A robot's round base stands inside a shroud made of two half-cylinders. Cable loops lie in the ring-shaped gap and roll as the robot turns. Each half needs something to carry their lower runs.

Measured from the base's axis and the underside of its foot:
- The base's wall has a radius of 227 mm at this height; the shroud's inner face has 263 mm.
- The cable is up to 20 mm thick and runs at a radius of 240 mm. Its underside is 158 mm up at the lowest.
- The load is the cable's own weight, about 10 N, spread along the arc.
- Each half of the shroud is drawn off sideways for service, and the support goes with it. The other half's support meets it at both ends.
- Indoors, with welding dust.
- 1,000 a year.

Ten newtons on a ledge 33 mm wide is next to nothing, so plain 2 mm sheet will do, in the same DC01 steel as a shroud would use so that the two can be welded and painted together. A flat arc cut by laser needs no bending and no tool. The laser leaves sharp edges, though, and the cables roll over them where the two shelves meet. Sharp, they could chafe the cables and cut a hand, so the edges of both faces are broken by 0.3 mm all round before painting.

The inner edge has a radius of 230 mm. That is just under the inner side of the 20 mm cable, and it stays 3 mm clear of the base. The outer edge has 262.9 mm, which leaves 0.1 mm to slip into the shroud before welding.

I stop the arc at 176° instead of a full half circle. Two of them then leave gaps of about 17 mm where they meet, so the halves can close without the shelves touching. At its ends the inner edge is still 230 mm from the middle line, so the piece slides past the base when the half is drawn off.

CAD program (build123d, mm):

```python
"""Harness shelf. z = 0 is its underside, which lies 152 mm above the underside of the base's foot; the middle of the arc is on +X."""

from functools import cache
from build123d import *

SHROUD_D = 530
SHROUD_T = 2
SHELF_BORE = 460
SHELF_ARC = 176
EDGE_BREAK = 0.3  # all round both faces, for the cables and for hands


def half_section(*points):
    """Half a section for a revolve about Z: corners (r, z), or (r, z, fillet radius)."""
    with BuildSketch() as sketch:
        with BuildLine():
            Polyline(*[p[:2] for p in points], close=True)
        make_face()
        for r, z, radius in (p for p in points if len(p) == 3):
            fillet(sketch.vertices().sort_by_distance((r, z, 0))[0], radius)
    return Plane.XZ * sketch.sketch


@cache
def make_harness_shelf():
    inner, outer = SHELF_BORE / 2, SHROUD_D / 2 - SHROUD_T - 0.1
    with BuildPart() as part:
        strip = half_section((inner, 0), (outer, 0), (outer, SHROUD_T), (inner, SHROUD_T))
        revolve(Rot(0, 0, -SHELF_ARC / 2) * strip, Axis.Z, SHELF_ARC)
        rims = part.edges().group_by(Axis.Z)
        chamfer(rims[0] + rims[-1], EDGE_BREAK)
    return part.part


result = make_harness_shelf()
```
